Inside a bicycle's crank-bearing unit, something must hold two ball bearings apart while the unit is clamped in the frame, and close the space between them. Requirements, from the right bearing's inner face:

- The left bearing's face lies at 41 mm. This distance sets the spacing of the whole unit.
- Both outer rings are 31 mm across and 27 mm in bore, with 0.3 mm chamfers outside. Inside 27 mm are seals that must not be loaded.
- Clamp force from ring to ring: 11.7 kN, permanent. The piece may shorten by no more than 0.03 mm under it.
- The right-hand cup, bore 30.975 to 31.000 mm, covers the first 3.5 mm; the left-hand cup, bore at least 31.025 mm, covers the last 1.5 mm. Both slip over the piece and centre it.
- A shaft assembly up to 22 mm across turns inside.
- Water from the frame's tubes runs over the outside.
- Yearly need: 200,000.

Stiffness settles the material. A plain steel tube, 30.9 mm outside and 28 mm inside, has 134 mm² of section, so 11.7 kN shortens its 41 mm by 0.017 mm. The same tube in aluminium would give 0.051 mm and fail the limit.

The outside leaves at least 0.075 mm of clearance in the tighter cup, enough to slip in and still be centred. The bore stays 0.5 mm a side outside the seals, so only the outer rings are loaded. It also clears the turning parts by 3 mm a side.

One diameter throughout means that drawn S235 tube needs only turning, parting and facing. The two end faces matter most: they must be square, parallel and 41 mm apart. Outer edges have 0.2 mm chamfers to enter the cups. About 110 mm² still touches each ring, at 106 MPa, well below yield. Polishing, zinc plating and black passivation protect the outside from water.

The model, in CadQuery:

```python
"""Sleeve."""

import cadquery as cq

BEARING_D = 31
SPAN = 41  # between the bearings
SLEEVE_D = BEARING_D - 0.1  # both cups slip over it and centre it
SLEEVE_BORE, SLEEVE_CHAMFER = 28, 0.2

sleeve = (
    cq.Workplane("XY")
    .circle(SLEEVE_D / 2)
    .circle(SLEEVE_BORE / 2)
    .extrude(SPAN)
    .edges(cq.selectors.RadiusNthSelector(-1))
    .chamfer(SLEEVE_CHAMFER)
)

result = sleeve
```
